This button tops the plunger of a hand pipette: the thumb presses it, and the fingers turn it to set the volume.
- Datum: the upper end of the steel plunger rod. The rod is 3.5 mm across, with a flat that leaves 3.0 mm over its top 10 mm.
- The rod travels 13 mm down. Thumb force is up to 35 N, dialling torque 13 N·mm.
- A lock collar surrounds the rod. Its bore is 11.7 mm, with a floor 23.8 mm below the datum at rest. Its mouth is 4.8 mm below the datum and must stay covered.
- The lock's lever reaches up to 3.5 mm below the datum, and the button's wide part must clear it when pressed.
- A separate cap closes the top; its skirt is 16.2 mm across and 2.4 mm deep.
- The button must come off undamaged for calibration.
- Wiped with 70% ethanol.

Two jobs meet here: pushing with 35 N and turning with 13 N·mm. The button is moulded in PC-ABS. Its D-shaped socket, 9.5 mm deep, takes the rod's flat for turning, and the rod's end bottoms in it for pushing: 35 N on about 6.4 mm² is under 6 MPa. An M2 set screw, tapped in from the side, presses on the flat, so the button comes off and goes back unharmed.

The stem is 11.4 mm across for the 11.7 mm bore. It reaches 9.5 mm below the rod's end, which covers the collar's mouth at rest and leaves 1.3 mm above its floor when pressed. The rim's underside is 12 mm above the rod's end, so it clears the lever at full travel. The rim is 20.2 mm across with 24 flutes, and dialling takes 13 / 10.1 = 1.3 N at its edge. Above the socket the stem is hollow with walls of about 1.6 mm, and a ledge carries the cap.

The part in OpenSCAD (millimetres):

```openscad
// Plunger button, upright. z = 0 is the stem's lower end; the rod's upper end, the brief's datum, is at z = 9.5.

$fn = 96;

SET_D = 2;
ROD_AF = 4;
ROD_D = 3.5;
ROD_FLAT = 3;
BUTTON_STEM_D = 11.4;
BUTTON_D = 20.2;
BUTTON_RIM_Z = 21.8;
BUTTON_RIM_H = 4.2;
BUTTON_FLUTES = 24;
BUTTON_SOCKET = 9.5;
BUTTON_WALL = 1.6;
LID_D = 16.4;
LID_SEAT = 2.4;
BUTTON_SET_Z = 6.8;
eps = 0.01;

// points of a clockwise arc from p to q that leaves p along t
function tangent_arc(p, q, t, steps = 16) =
    let (
        n = [t[1], -t[0]] / norm(t),
        d = q - p,
        r = (d * d) / (2 * (d * n)),
        c = p + r * n,
        a = atan2(p[1] - c[1], p[0] - c[0]),
        b = atan2(q[1] - c[1], q[0] - c[0])
    )
    [for (i = [0:steps]) let (w = a + (b - a) * i / steps) c + r * [cos(w), sin(w)]];

function reversed(v) = [for (i = [len(v) - 1:-1:0]) v[i]];

module button_profile() {
    r = BUTTON_STEM_D / 2;
    rim = BUTTON_D / 2;
    top = BUTTON_RIM_Z + BUTTON_RIM_H;
    flare = 5.5;
    inner = r - BUTTON_WALL;
    seat = top - LID_SEAT;

    polygon(concat(
        [[0, BUTTON_SOCKET + 2], [0, 0], [r - 0.2, 0]],
        tangent_arc([r, BUTTON_RIM_Z - flare], [rim - 0.9, BUTTON_RIM_Z - 0.3], [0.01, 1]),
        [[rim, BUTTON_RIM_Z + 0.3], [rim - 0.1, top - 0.7], [rim - 0.7, top],
         [LID_D / 2, top], [LID_D / 2, seat]],
        reversed(tangent_arc([inner, BUTTON_RIM_Z - flare], [LID_D / 2 - 1, seat], [0.01, 1])),
        [[inner - 0.2, BUTTON_SOCKET + 2]]
    ));
}

module button_blank() {
    difference() {
        rotate_extrude($fn = 192) button_profile();

        for (i = [0:BUTTON_FLUTES - 1])
            rotate([0, 0, i * 360 / BUTTON_FLUTES])
                translate([BUTTON_D / 2 + 0.55, 0, BUTTON_RIM_Z - 1])
                    cylinder(h = BUTTON_RIM_H + 1, r1 = 0.95, r2 = 1.05, $fn = 48);

        // socket for the rod's flat
        translate([0, 0, -eps])
            linear_extrude(BUTTON_SOCKET + eps)
                difference() {
                    circle(ROD_D / 2 + 0.04);
                    translate([-ROD_AF / 2, ROD_FLAT - ROD_D / 2 + 0.04])
                        square([ROD_AF, 1]);
                }
    }
}

difference() {
    button_blank();
    translate([0, 0, BUTTON_SET_Z])
        rotate([-90, 0, 0])
            cylinder(h = 10, d = SET_D);
}
```
